This is the upper plate that holds a quadcopter's four arms together. The arms lie beneath it on the diagonals, 3 mm thick, 33 mm wide at their outer bolts and 15 mm wide within 26 mm of the centre; a second plate, 2 mm thick and narrowed in the same way, closes the joint from below.

Measured from the centre, with u along each arm, M3 bolts pass at u = 11 on the axis and at u = 46.5, 12.5 to either side. Four M3 screws on a 30.5 mm square hold the circuit boards above, and four on 65 (across) x 58 (fore and aft) hold 6 mm round standoffs. Eight spare 3 mm holes, at u = 39.5 and 13 to either side, run through the arms and both plates. On each arm a speed controller 14 mm wide lies directly on the arm from u = 48 outward, and must stay there.

Each motor lifts up to 13 N at u = 118, and a landing on one leg can push an arm up with 97 N at u = 72.5. Bare solder joints sit 8 mm above the plate. Mass matters. 1,500 a year.

Solder joints overhead call for an insulating plate, and 1,500 a year doesn't justify a press tool, so it is routed from 3 mm phenolic laminate.

The outline is an X with branches 33 mm wide, the same as the arms at their widest, because that is where the outer bolts are. A square plate would add mass between the arms and carry nothing there. The inside corners between branches have a 14 mm radius, which spreads the bending from one arm to the next.

Each branch ends in two horns that reach u = 53, either side of a bay 15.4 mm wide starting at u = 47.2. The speed controller lies in the bay with 0.7 mm at each side, while the horns still cover the outer bolts.

At those bolts 26.6 mm of width is left. A landing on one leg bends the joint there with 97 x 26 = 2,520 N mm. Alone, this plate would see 63 MPa; sharing with the arm and the lower plate, it sees about 28 there, and more nearer the centre, where the lever is longer and the arm and lower plate are only 15 mm wide. At the circuit boards' screws, u = 21.6, the bending is 97 x 50.9 = 4,940 N mm. With a 2 mm plate that would put about 84 MPa in the plate and 126 in the arm. Phenolic laminate can break at about 100, so the arm might break and the plate after it. At 3 mm the plate takes more of the bending, and both see about 64. Drops must confirm it.

The third millimetre adds about 7.5 g and lifts the boards and the upper standoffs by 1 mm. The eight bolts with locknuts must be M3 x 16, since a 12 would end level with its nut. M3 x 12 screws still reach 4 mm into the standoffs, and M3 x 20 screws 2.4 mm, a nut's height, into the boards' rubber mounts.

The part in CadQuery (millimetres):

```python
"""Centre plate."""

import math
import cadquery as cq

ARM_ANGLES = (45, 135, 225, 315)  # front right, front left, rear left, rear right
PLATE_T = 3  # at 2 the arm would take too much of a landing's bending
M3_HOLE = 3.2
FRAME_HALF = 16.5
EAR_U, EAR_V, EAR_R = 46.5, 12.5, 4
EAR_CORNER = EAR_U + EAR_R * math.tan(math.radians(22.5))
SPARE_U, SPARE_V, SPARE_D = 39.5, 13, 3
ROOT_BOLT_U = 11
CROTCH_R = 14
HORN_U, BAY_U, BAY_HALF = 53, 47.2, 7.7  # the bay that the speed controller lies in
STACK = 30.5  # flight controller standard, M3 on a 30.5 square
TOP_POST_X, TOP_POST_Y = 32.5, 29
CORNERS = ((1, 1), (-1, 1), (-1, -1), (1, -1))


def polar(r, angle):
    return r * math.cos(math.radians(angle)), r * math.sin(math.radians(angle))


def turned(point, angle):
    c, s = polar(1, angle)
    return (point[0] * c - point[1] * s, point[0] * s + point[1] * c, *point[2:])


def four(x, y):
    return [(i * x, j * y) for i, j in CORNERS]


def on_arms(*points):
    return [turned(p, angle) for angle in ARM_ANGLES for p in points]


def both_sides(half):
    """The corners of an outline that is symmetric about its x axis, from those on the +y side."""
    return [(x, -y, r) for x, y, r in half] + [c for c in reversed(half) if c[1]]


def filleted(corners, thickness):
    """A plate whose outline is a polygon through (x, y, corner radius)."""
    body = cq.Workplane("XY").polyline([c[:2] for c in corners]).close().extrude(thickness)
    for x, y, r in corners:
        if r:
            corner = cq.selectors.NearestToPointSelector((x, y, thickness / 2))
            body = body.edges("|Z").edges(corner).fillet(r)
    return body


EARS = [(EAR_U, EAR_V), (EAR_U, -EAR_V)]
SPARES = [(SPARE_U, SPARE_V), (SPARE_U, -SPARE_V)]
TOP_POSTS = four(TOP_POST_X, TOP_POST_Y)
STACK_POSTS = four(STACK / 2, STACK / 2)
HORN = [(EAR_CORNER, FRAME_HALF, EAR_R), (HORN_U, FRAME_HALF - HORN_U + EAR_CORNER, 2), (HORN_U, BAY_HALF, 1.5), (BAY_U, BAY_HALF, 1.2)]
half = [(FRAME_HALF, FRAME_HALF, CROTCH_R), *HORN]

outline = on_arms(*both_sides(half)[:-1])
plate = (
    filleted(outline, PLATE_T)
    .faces(">Z")
    .workplane(origin=(0, 0, 0))
    .pushPoints([*on_arms(*EARS, (ROOT_BOLT_U, 0)), *STACK_POSTS, *TOP_POSTS])
    .hole(M3_HOLE)
    .faces(">Z")
    .workplane(origin=(0, 0, 0))
    .pushPoints(on_arms(*SPARES))
    .hole(SPARE_D)
)

result = plate
```
